Pilots film with a 160 g action camera, which stands on the nose of the drone and presses with 11 N at full thrust. The camera has two 3 mm fingers, rounded to a 7.5 mm radius about an M5 cross screw, with 3.2 mm between them. The mount sits on a flat plate; from the frame's centre, with the nose at -y, four M3 screws come down at (±14.2, -49.7) and (±11.4, -26.4). A hard strip lies under the heads on each side, with its inner edge 10.4 mm from the centre line beside the camera. Motor vibration should not pass straight into the picture, and the screws must stay tight. Make 3,000 a year.

TPU takes the edge off the vibration and bends in a crash, and one injection moulding makes flange and prongs together. How steady the picture is must be tested.

Three prongs leave two slots, 3.1 mm wide at the foot and about 3.3 mm at the cross bore, so they release from the mould and close on the fingers when the M5 screw is tightened. The bore lies 7.8 mm above the slots' floor and 7.8 mm behind their front end, just clear of the 7.5 mm fingers. On one side a 9 mm seat takes the screw's head. On the other a hexagon 7.6 mm across flats grips an 8 mm nut, so only one tool is needed.

The flange is 1.2 mm thick with 4.5 mm holes for metal spacers 1 mm high. The M3 screws clamp on those, and the flange is squeezed only 0.2 mm.

CAD program (CadQuery, mm):

```python
"""Action mount. x and y run from the frame's centre; z = 0 is the ground under the drone's feet, and the plate's top face lies at z = 43."""

from math import radians, tan
import cadquery as cq

FOOT_H = 10
ARM_T = 6
PLATE_T = 3
DECK_T = 2
POST_H = 22
Z_ARM = FOOT_H
Z_MIDDLE = Z_ARM + ARM_T
Z_FLOOR = Z_MIDDLE + PLATE_T
Z_TOP = Z_FLOOR + POST_H
Z_DECK = Z_TOP + DECK_T
M5_CLEAR = 5.3
INSIDE_R, OUTSIDE_R = 1.5, 0.6  # inside and outside corners of the flange's outline
DRAFT = 1
SOFT_GRIP = 0.2  # a side, where a soft moulding grips
POST_X = 11.4
POST_Y = -26.4
NOSE_SCREW_X = 14.2
NOSE_TOP_Y = -49.7
LIMITER_D = 4.5
STRIP = [(15.3, -53.3), (17.2, -51.5), (17.2, -47), (15.5, -44), (15.5, -24.5), (13.5, -22.5), (9.3, -22.5), (7.8, -24), (7.8, -28), (6, -30)]
INSIDE_Y = (-44, -28, -30)  # where the outline's inside corners lie
FLANGE_T, MOUNT_X, PRONG_T, FINGER_GAP = 1, 10.1, 3, 3.2
Z_STRIP = Z_DECK + FLANGE_T
BORE_Y, BORE_Z, HEAD_D, HEAD_DEPTH, NUT_AF, NUT_DEPTH = -45, 51.8, 9, 3.6, 8, 3.6
PRONGS = [(-53, Z_STRIP), (-52.8, 53), (-47.5, 57.8), (-43.5, 57.8), (-40.3, 56), (-37, 51.5), (-36, Z_STRIP)]
PRONG_HEEL = [(-40, Z_STRIP), (-38.5, 52), (-31, 45.5), (-30.8, Z_STRIP)]
CHIN = [(5.4, -58.4, Z_STRIP), (8.7, -55.2, 52.7), (7, -56, Z_DECK), (9.5, -53.3, Z_DECK), (9.5, -50, Z_DECK)]
CHIN_SIDE = [(-54, Z_STRIP), (-53.6, 53), (-50, 53), (-50, Z_STRIP)]
SLOT_FRONT_Y = -52.8  # the slots clear a finger's 7.5 radius
SLOT_L, SLOT_H, SLOT_DRAFT = 25, 15, 0.6


def both_sides(half):
    """A half outline and its mirror image in x."""
    return [*half, *[(-x, *rest) for x, *rest in reversed(half)]]


def lean(height, angle=DRAFT):
    return height * tan(radians(angle))


def drafted(profile):
    return [(MOUNT_X - lean(z - Z_STRIP), y, z) for y, z in profile]


def polyhedron(faces):
    """A solid from the corners of its flat faces."""
    faces = [cq.Face.makeFromWires(cq.Wire.makePolygon([cq.Vector(*p) for p in face], close=True)) for face in faces]
    return cq.Workplane(obj=cq.Solid.makeSolid(cq.Shell.makeShell(faces)))


def inside_corner(edge):
    return round(edge.Center().y, 3) in INSIDE_Y


MOUNT_SCREWS = both_sides([(NOSE_SCREW_X, NOSE_TOP_Y), (POST_X, POST_Y)])

# the screws clamp through limiters, which leave the flange a light squeeze
flange = (
    cq.Workplane("XY", origin=(0, 0, Z_DECK))
    .polyline(both_sides(STRIP)).close()
    .extrude(FLANGE_T + SOFT_GRIP)
    .edges("|Z").filter(lambda e: not inside_corner(e)).fillet(OUTSIDE_R)
    .edges("|Z").filter(inside_corner).fillet(INSIDE_R)
    .faces(">Z").workplane(origin=(0, 0, 0))
    .pushPoints(MOUNT_SCREWS).hole(LIMITER_D)
)

# prongs, with both flanks drafted
flanks = (
    cq.Workplane("XZ")
    .polyline(both_sides([(MOUNT_X, Z_STRIP), (MOUNT_X - lean(SLOT_H), Z_STRIP + SLOT_H)])).close()
    .extrude(70, both=True)
)
heel = cq.Workplane("YZ").polyline(PRONG_HEEL).close().extrude(MOUNT_X, both=True)
prongs = (
    cq.Workplane("YZ").polyline(PRONGS).close().extrude(MOUNT_X, both=True)
    .union(heel)
    .intersect(flanks)
)

# chin
tip, brow, low_front, low_side, low_back = CHIN
side_front, top_front, top_back, side_back = drafted(CHIN_SIDE)
across = [
    [low_front, low_side, low_back],
    [low_back, side_back, top_back],
    [top_back, top_front],
    [top_front, brow],
    [brow, tip],
    [tip, low_front],
]
cheek = [
    [side_front, top_front, top_back, side_back],
    [side_front, side_back, low_back, low_side],
    [side_front, top_front, brow],
    [side_front, brow, tip],
    [side_front, tip, low_front],
    [side_front, low_front, low_side],
]
other_cheek = [[(-x, y, z) for x, y, z in face] for face in cheek]
chin = polyhedron([both_sides(edge) for edge in across] + cheek + other_cheek)

# finger slots, wider towards the top
slot_w = FINGER_GAP - 0.1
spread = 2 * lean(SLOT_H, SLOT_DRAFT)
slot = (
    cq.Workplane("XY", origin=((PRONG_T + FINGER_GAP) / 2, SLOT_FRONT_Y + SLOT_L / 2, Z_STRIP))
    .rect(slot_w, SLOT_L)
    .workplane(offset=SLOT_H)
    .rect(slot_w + spread, SLOT_L + spread)
    .loft()
)

piece = flange.union(prongs).union(chin).cut(slot).cut(slot.mirror("YZ"))

piece = (
    piece.copyWorkplane(cq.Workplane("YZ", origin=(MOUNT_X, 0, 0)))
    .pushPoints([(BORE_Y, BORE_Z)])
    .cboreHole(M5_CLEAR, HEAD_D, HEAD_DEPTH)
)

# captive nut, with flats above and below
nut = (
    cq.Workplane("YZ", origin=(-MOUNT_X, BORE_Y, BORE_Z))
    .polygon(6, NUT_AF - 2 * SOFT_GRIP, circumscribed=True)
    .extrude(NUT_DEPTH)
    .rotate((0, BORE_Y, BORE_Z), (1, BORE_Y, BORE_Z), 30)
)

result = piece.cut(nut)
```
